The fuel tank of an unmanned aircraft breathes through a 10 mm tube that rises through the fuselage's back. The skin there is only 0.5 mm thick, with a 0.5 mm seam strip bonded under it, and cannot steady the tube or keep rain and spilt fuel out of the bay by itself. Design the piece that does both from inside. The tube stands upright on the centre line, 1,450 mm behind the nose. The back curves across it with a radius of about 195 mm, and falls toward the tail by about 4.3°. The tube is put in from above after the fuselage is closed, and must draw out upwards again before the tank can slide forward and out. Loads are light knocks from refuelling. One per aircraft, 60 a year.

What the thin skin lacks is length along the tube. I add a round pad, 30 mm across and about 12 mm deep, bonded under the seam strip. Its 10.2 mm bore leaves 0.1 mm all round the tube, so the tube is guided but still draws out upwards. That gap alone does not keep the bay dry: while water stands over it, about 1.6 ml a minute runs through, and petrol runs faster still. So I close it with a bead of fuel-proof polysulphide sealant, about 2 mm high, round the tube on the outside of the skin. It is laid on clean, dry skin once the tube is in, and must cure before the aircraft is fuelled or flown. It is cut when the tube is drawn, and laid anew afterwards.

The pad's upper face follows the curve of the back. Across 30 mm that curve falls by about 0.6 mm at the edges, too much for a thin glue line under a flat washer. From front to rear the face also falls by about 2.3 mm: the pad is 13 mm deep at its front edge and 10.7 mm at its rear, and must be bonded with the deeper edge forward. The 10 mm of width round the bore is the bonding area that takes a knock on the tube.

Printing in PA12 gives the curved face without a mould. A printed bore can come out 0.2 to 0.3 mm small, which would use up the 0.2 mm of play on the diameter, so a 10.2 mm drill is run through it afterwards. The underside is flat. The pad is hidden inside, so it stays unpainted.

The model, in CadQuery:

```python
"""Vent collar, drawn at its place in the aircraft: x to port from the centre line, y aft from the nose, z up from the ground."""

from math import cos, hypot, radians, sin, sqrt
import cadquery as cq

BODY_WALL = 0.5
TAPE_T = 0.5
BOND = 0.1  # glue line
FIT = 0.05  # between the collar and the seam strip that it is bonded to
DRAFT = 0.012  # slope of the faces that lie along a mould's pull
BODY = [(0, 6, 466, 476), (8, 34, 448, 496), (30, 68, 428, 522), (100, 116, 398, 571), (250, 152, 373, 631), (450, 167, 358, 682),
        (750, 168, 349, 717), (1100, 160, 345, 718), (1450, 148, 344, 696), (1800, 134, 348, 662), (2150, 119, 358, 628),
        (2450, 103, 378, 602), (2685, 88, 400, 584)]
FULLNESS = 0.045  # how far the section stands outside an ellipse at its shoulders


def along(rows, s, ease=lambda v: v):
    """The row at station s, on fair curves that pass through the given rows and never overshoot them."""
    keys = [ease(r[0]) for r in rows]
    k = max([0] + [i for i, key in enumerate(keys[:-1]) if key <= ease(s)])
    step = keys[k + 1] - keys[k]
    t, out = (ease(s) - keys[k]) / step, []
    for c in range(1, len(rows[0])):
        rate = lambda i: (rows[i + 1][c] - rows[i][c]) / (keys[i + 1] - keys[i])

        def slope(i):
            if i in (0, len(rows) - 1):
                return rate(min(i, len(rows) - 2))
            p, q, a, b = rate(i - 1), rate(i), keys[i] - keys[i - 1], keys[i + 1] - keys[i]
            return 3 * (a + b) / ((a + 2 * b) / p + (2 * a + b) / q) if p * q > 0 else 0

        out.append((1 + 2 * t) * (1 - t) ** 2 * rows[k][c] + t * (1 - t) ** 2 * step * slope(k)
                   + t * t * (3 - 2 * t) * rows[k + 1][c] + t * t * (t - 1) * step * slope(k + 1))
    return out


def steps(a, b, count):
    return [a + (b - a) * k / count for k in range(count + 1)]


def crowded(a, b, count, first=0.0, last=0.0):
    """Stations from a to b that crowd toward the first and the last end, where the shape turns fastest."""
    return [a + (b - a) * (t - first * t * (1 - t) ** 2 + last * t * t * (1 - t)) for t in steps(0, 1, count)]


def loop(points):
    """A closed wire: a spline through the points, and a straight line that joins its ends."""
    curve = cq.Edge.makeSpline(points, parameters=list(range(len(points))))
    return cq.Wire.assembleEdges([curve, cq.Edge.makeLine(points[-1], points[0])])


def rod(d, z0, z1):
    """An upright rod on the vent's axis."""
    return cq.Workplane("XY", origin=(0, VENT_Y, z0)).circle(d / 2).extrude(z1 - z0)


def body_lines(y, inset=0.0):
    """Half width, bottom and top of the fuselage at y, or of a face that lies inset inside its skin."""
    lines = lambda y: along(BODY, max(y, 0), sqrt)
    return [v + way * inset * hypot(1, b - a) for v, a, b, way in zip(lines(y), lines(y - 0.5), lines(y + 0.5), (-1, 1, -1))]


def oval(lines, angle):
    """x and z on the fuselage's section; the angle rises from the widest line."""
    half, bottom, top = lines
    a = radians(angle)
    r = 1 + FULLNESS * sin(2 * a) ** 2
    return half * r * cos(a), (top + bottom) / 2 + (top - bottom) / 2 * r * sin(a)


def body_point(y, angle, inset=0.0):
    x, z = oval(body_lines(y, inset), angle)
    return cq.Vector(x, y, z)


def body_loft(y0, y1, inset, past):
    """The port half of the fuselage; it runs past the centre plane by so many degrees, and its tip has draft."""
    stations = [t * t for t in crowded(sqrt(y0), sqrt(y1), 48, 0.2, 0.55)]

    def section(y):
        points = [body_point(y, a, inset) for a in steps(-90 - past, 90 + past, 18)]
        return loop([p + cq.Vector(0, 3 * DRAFT * p.x * (y == stations[0]), 0) for p in points])
    return cq.Solid.makeLoft([section(y) for y in stations])


VENT_Y = 1450
VENT_D = 10
COLLAR_RIM = 10
COLLAR_H = 13

PORT_SIDE = cq.Workplane("XY").box(400, 3000, 1100, centered=False).translate((0, -50, -50))
UNDER_TAPE = BODY_WALL + BOND + TAPE_T + FIT

top = round(body_lines(VENT_Y)[2])
ends = top - COLLAR_H, top + COLLAR_H
collar = (
    cq.Workplane(obj=body_loft(VENT_Y - 60, VENT_Y + 60, UNDER_TAPE, 20))
    .intersect(rod(VENT_D + 2 * COLLAR_RIM, *ends))
    .intersect(PORT_SIDE)
    .mirror("YZ", union=True)
    .cut(rod(VENT_D + 2 * BOND, *ends))  # guides the tube; a bead of sealant on the outside of the skin closes the gap
)

result = collar
```
